An ion extractor at 410 V hangs from this plate, which is insulated from the earthed stack around it. Datum: beam axis.

- Two alumina bushes, 3.97 mm in diameter, at x = ±12.2, locate it; alumina washers 7.5 mm across clamp it from both sides.
- Extractor: a round stub, 5.17 mm in diameter, on the axis, to be centred closely. Two M2 screws at y = ±5.5 hold it, with spacer collars 3.8 mm across underneath.
- Supply: an upright 0.4 mm nickel wire at x = 13, y = -4.73.
- Earthed strips, 8 mm wide, face it at x = ±16.5. Keep 1.0 mm clear.
- Load: about 8 g in all, or 2.4 N in a 30 g knock.
- Vacuum; 150 °C bake.
- 600 a year.

The earthed strips decide the outline. An end as wide as the washers would come within 0.55 mm of them. The main arm is therefore 6.5 mm wide with round ends, which leaves 1.05 mm, and the washers overlap its edges slightly.

Across it runs a 4.4 mm arm, enough to seat the collars and leave 1.1 mm round the 2.2 mm screw holes. A 10 mm hub joins the arms and keeps at least 1.8 mm of metal round the bore.

The plate is laser cut from 0.76 mm 304L. Treated as a beam between the bushes, it sees 14.6 N·mm, about 26 MPa across the middle. Bore and bush holes are then reamed to 5.2 and 4 mm, for 0.03 mm of play each, since they centre the extractor. A lug beside one bush has a 0.8 mm hole, in which the supply wire is welded.

CAD program (CadQuery, mm):

```python
"""Extractor plate. Hangs the extractor between the two alumina bushes; its lug takes the lead"""

import math

import cadquery as cq

PIN_D = 2.38
PIN_CIRCLE = 17.45
PIN_STEP = 45
PIN_ANGLE = {n: -90 + (n - 0.5) * PIN_STEP for n in range(1, 9)}
DISC_BORE = 5.2
HEX_PITCH = 11
M2_CLEAR = 2.2
PLATE_T, PLATE_W, PLATE_ARM_W, PLATE_HUB_D = 0.76, 6.5, 4.4, 10
LUG_W, LUG_HOLE = 2.4, 0.8
LEAD_WIRE = 0.4
LEAD_X = 13
PILLAR_PITCH = 24.4
DOWEL_D = 4


def polar(radius, angle):
    a = math.radians(angle)
    return radius * math.cos(a), radius * math.sin(a)


def pin_at(n):
    return polar(PIN_CIRCLE / 2, PIN_ANGLE[n])


LEAD_Y = pin_at(2)[1] - (PIN_D + LEAD_WIRE) / 2
PILLARS = [(-PILLAR_PITCH / 2, 0), (PILLAR_PITCH / 2, 0)]
HEXES = [(0, -HEX_PITCH / 2), (0, HEX_PITCH / 2)]

arm = cq.Workplane("XY").slot2D(HEX_PITCH + PLATE_ARM_W, PLATE_ARM_W, 90).extrude(PLATE_T)
hub = cq.Workplane("XY").circle(PLATE_HUB_D / 2).extrude(PLATE_T)
lug = (
    cq.Workplane("XY")
    .center(LEAD_X, LEAD_Y / 2)
    .slot2D(abs(LEAD_Y) + LUG_W, LUG_W, 90)
    .extrude(PLATE_T)
)

plate = (
    cq.Workplane("XY")
    .slot2D(PILLAR_PITCH + PLATE_W, PLATE_W)
    .extrude(PLATE_T)
    .union(arm)
    .union(hub)
    .union(lug)
    .faces(">Z")
    .workplane(origin=(0, 0, 0))
    .hole(DISC_BORE)
    .pushPoints(PILLARS)
    .hole(DOWEL_D)
    .pushPoints(HEXES)
    .hole(M2_CLEAR)
    .pushPoints([(LEAD_X, LEAD_Y)])
    .hole(LUG_HOLE)
)

result = plate
```
